In the ratchet of a hand brace, a sliding plunger chooses which of two pawls works. Design the small piece that hangs from the plunger, carries the pawls' leaf spring and lifts one pawl out at each end of travel.

Distances are from the spindle axis. The pawls lie end to end on a common axis at 8.2 mm; each has a ramp at 30° and must rock at least 18°. The plunger moves 3 mm each way. It has a 4.05 mm wide cross slot with its floor at 18.2 mm, and from there a 3 mm hole on to 20.9 mm. Between plunger and pawls the piece runs in a housing slot 4.2 mm wide and 10 mm long, whose ends stop it. The leaf is 0.25 mm thick, its arms along the travel, with a 1.2 mm hole at 13.2 mm; it must not swivel or come loose. Forces are about 1 N at a pawl and 20 N at the stops. It runs in grease. 5,000 a year.

The leaf must be held for good in a piece only 4 mm wide, where there is no room for a screw. I use soft C10C steel, which can be staked: the leaf goes into a slit 4.5 mm deep, and a punch from each side drives metal through its 1.2 mm hole. The two dimples, 1.8 mm across, are the punch marks.

The body is 4 mm square bar, left as it comes. The square fits the plunger's cross slot, so the leaf cannot swivel, and it also meets the ends of the housing slot. Above it a 2.95 mm round end enters the plunger's hole and is chamfered to find it.

The lower end is turned to a cone of 30° a side, matching the ramps. Its tip would lie on the pawls' own axis, 2.2 mm beyond the cut end. The pin is 10.5 mm long in all. Grease protects it, so it is only tumbled.

The model, in FreeCAD:

```python
"""Spring pin. X runs along the pin, away from the spindle, and Y along the plunger's travel.
The origin is at the cut end, 10.4 mm from the spindle axis."""

from math import radians, tan
import FreeCAD as App
import Part
from FreeCAD import Vector

PLAY = 0.05
CORNER = 0.5
LEAD_IN = 0.6
PAWL_Y = 8.2
PIN_D, PIN_L, CAM_Y, CAM_ANGLE, SQUARE, SQUARE_END = 3, 10.5, 10.4, 30, 4, 7.8  # the square is left as the bar comes
SLIT_L, STAKE_Y, STAKE_D, DIMPLE_D, DIMPLE_T = 4.5, 2.8, 1.2, 1.8, 0.7
LEAF_T = 0.25
CAM_SLOPE = tan(radians(CAM_ANGLE))
CAM_D = 2 * CAM_SLOPE * (CAM_Y - PAWL_Y)  # the cone's apex lies on the pawls' axis

X_AXIS = Vector(1, 0, 0)
Z_AXIS = Vector(0, 0, 1)


def spring_pin_body():
    """Its cone is the pawls' cam; its square sits in a slot of the plunger, so that the leaf can't swivel."""
    square = Part.makeBox(SQUARE_END, SQUARE, SQUARE, Vector(0, -SQUARE / 2, -SQUARE / 2))
    long_edges = [e for e in square.Edges if abs(e.tangentAt(e.FirstParameter).x) > 0.5]
    square = square.makeFillet(CORNER, long_edges)

    profile = Part.makePolygon([
        Vector(0, 0, 0),
        Vector(0, CAM_D / 2, 0),
        Vector(PIN_L, CAM_D / 2 + CAM_SLOPE * PIN_L, 0),
        Vector(PIN_L, 0, 0),
        Vector(0, 0, 0),
    ])
    cam = Part.Face(profile).revolve(Vector(0, 0, 0), X_AXIS, 360)

    shank = Part.makeCylinder((PIN_D - PLAY) / 2, PIN_L - SQUARE_END, Vector(SQUARE_END, 0, 0), X_AXIS)
    end_edges = [e for e in shank.Edges if e.CenterOfMass.x > PIN_L - LEAD_IN]
    shank = shank.makeChamfer(LEAD_IN, end_edges)

    return square.common(cam).fuse(shank)


# the slit, staked shut through the leaf's hole
slit = Part.makeBox(2 * SLIT_L, 2 * SQUARE, LEAF_T, Vector(-SLIT_L, -SQUARE, -LEAF_T / 2))
slit = slit.cut(Part.makeCylinder(STAKE_D / 2, LEAF_T, Vector(STAKE_Y, 0, -LEAF_T / 2), Z_AXIS))
dimples = [
    Part.makeCylinder(DIMPLE_D / 2, 2 * DIMPLE_T, Vector(STAKE_Y, 0, side * SQUARE / 2 - DIMPLE_T), Z_AXIS)
    for side in (1, -1)
]
pin = spring_pin_body().cut(slit)
for dimple in dimples:
    pin = pin.cut(dimple)

result = pin
Part.show(result)
```
